- Foot of a lathe tool post. It lies in the T-slot of the compound slide, and one upright stud pulls it up under the slot's lips.
- Slots differ between lathes: opening 20 mm, width under the lips 40 to 65 mm, depth there at least 14 mm. Each owner must be able to fit the foot to his slot with an ordinary milling cutter.
- Stud: M16 × 1.5, in the middle of the foot. Its lower end stands 3 mm below the foot's underside. Its thread ends 12.25 mm above that end, and the stud is run in from above with 60 N m until it jams.
- Pull on the stud: up to 37 kN.
- Coolant and chips; the owner oils it.
- 3,000 a year.

The owner has to cut this part, so it is C45 left soft, milled from flat bar and blackened. Mild steel would be easier to cut but weaker in a short thread.

The blank is 63.5 mm wide, which enters the widest slot with 1.5 mm to spare, and 72 mm long. The slot's depth limits the thickness: 10 mm of plate and 3 mm of stud use 13 of the 14 mm. Countersinks of 0.75 mm at both faces leave 8.5 mm of full thread. At its roots the plate's thread fills 7/8 of that length, so 37 kN gives 37,000 / (π × 16 × 8.5 × 7/8) = 99 MPa in shear. The upper countersink begins where the stud's thread runs out, so the stud jams inside the plate. If the lips bear 5 mm in from their edges, bending beside the hole is about 200 MPa. All outer edges of both faces have 1 mm chamfers.

The model, in build123d:

```python
"""Base plate."""

from build123d import *

STUD_D = 16
PLATE_W, PLATE_L, PLATE_T, PLATE_EDGE = 63.5, 72, 10, 1  # blank for the lathe's T-slot
STUD_SINK_D = 17.5
ON_END = (Align.CENTER, Align.CENTER, Align.MIN)

with BuildPart() as plate:
    Box(PLATE_W, PLATE_L, PLATE_T, align=ON_END)
    ends = plate.edges().group_by(Axis.Z)
    chamfer(ends[0] + ends[-1], PLATE_EDGE)
    with Locations(Plane.XY.offset(PLATE_T), -Plane.XY):
        CounterSinkHole(STUD_D / 2, STUD_SINK_D / 2, PLATE_T, 90)

result = plate.part
```
